- Last piece of a robot arm: joins the sixth joint's reducer to the customer's tools.
- Datum: reducer's output face, 76 mm across, with a 40 × 4 mm spigot and eight M6 threads, 10.8 mm deep, on a 62 mm circle.
- Tool side: ISO 9409-1-50-4-M6, with four M6 on a 50 mm circle, 31.5 H7 pilot and 6 mm dowel.
- Tool face no more than 25 mm from the datum.
- A 6 mm gauge pin, entering from the side, marks the joint's zero: 10 mm from the datum, on the same radius as the tool's dowel.
- Loads: 127 N·m about the axis, 178 N·m across it.
- Tools are changed often; oil mist.
- 40 a year.

Two screw circles, 50 and 62 mm, have to share one disc. I set the reducer's eight holes 22.5° off the tool's four. Between an 11 mm counterbore and the nearest M6 thread that leaves about 4 mm of steel.

The disc is 80 mm across and 20 mm thick. The reducer's screws are sunk below the tool face, with 13.5 mm under their heads. They grip with 8 × 13 kN × 0.12 × 31 mm = 390 N·m, against 127.

Threads that see many tool changes call for strong material, so it is turned from quenched and tempered 42CrMo4 and blackened. The M6 threads run right through.

One turned bore serves both sides: 40 mm over the reducer's spigot for the first 5 mm, then 31.5 mm for the tool's pilot. The dowel hole and the radial gauge hole are reamed.

The part in OpenSCAD (millimetres):

```openscad
// Tool flange.

$fn = 192;

TAP_D = 6;
CLEAR_D = 6.6;
COUNTERBORE = [11, 6.5];  // diameter, depth
GAUGE_D = 6;
DOWEL_D = 6;
DOWEL_DEPTH = 8;
ABOVE = 0.5;  // how far the cutters stand out of the face
BELOW = 1;

FLANGE_X = 185;
HUB_TO = 25;
HUB_CIRCLE = 62;
HUB_COUNT = 8;
SPIGOT = 40;

HEAD_FRONT = 140;
FLANGE_T = FLANGE_X - HEAD_FRONT - HUB_TO;
TOOL_CIRCLE = 50;  // ISO 9409-1-50-4-M6
TOOL_PILOT = 31.5;
FLANGE = [
    [SPIGOT / 2 + 0.5, 0],
    [39.5, 0],
    [40, 0.5],
    [40, FLANGE_T - 1],
    [39, FLANGE_T],
    [TOOL_PILOT / 2 + 0.5, FLANGE_T],
    [TOOL_PILOT / 2, FLANGE_T - 0.5],
    [TOOL_PILOT / 2, 5],
    [SPIGOT / 2, 5],
    [SPIGOT / 2, 0.5]
];

module ring(circle_d, count, start = 0) {
    for (k = [0 : count - 1])
        rotate([0, 0, start + 360 * k / count])
            translate([circle_d / 2, 0, 0])
                children();
}

// The holes go down along -z from the origin.
module hole(d, depth) {
    translate([0, 0, -depth])
        cylinder(d = d, h = depth + ABOVE);
}

module counterbored(depth) {
    hole(COUNTERBORE[0], COUNTERBORE[1]);
    hole(CLEAR_D, depth + BELOW);
}

module reamed(d, depth) {
    r = d / 2;
    core = r - 0.1;
    deep = depth + 1;  // how deep the drill's full diameter goes
    rotate_extrude()
        polygon([
            [0, ABOVE],
            [r, ABOVE],
            [r, -deep],
            [core, -deep],
            [0, -deep - core * tan(31)]
        ]);
}

difference() {
    rotate_extrude()
        polygon(FLANGE);

    translate([0, 0, FLANGE_T]) {
        ring(HUB_CIRCLE, HUB_COUNT, 180 / HUB_COUNT)
            counterbored(FLANGE_T);
        ring(TOOL_CIRCLE, 4, 45)
            hole(TAP_D, FLANGE_T + BELOW);
        translate([0, TOOL_CIRCLE / 2, 0])
            reamed(DOWEL_D, DOWEL_DEPTH);
    }

    // One of the two holes across a joint that take the pins of the mastering gauge.
    translate([0, 40, FLANGE_T / 2])
        rotate([-90, 0, 0])
            reamed(GAUGE_D, GAUGE_D);
}
```
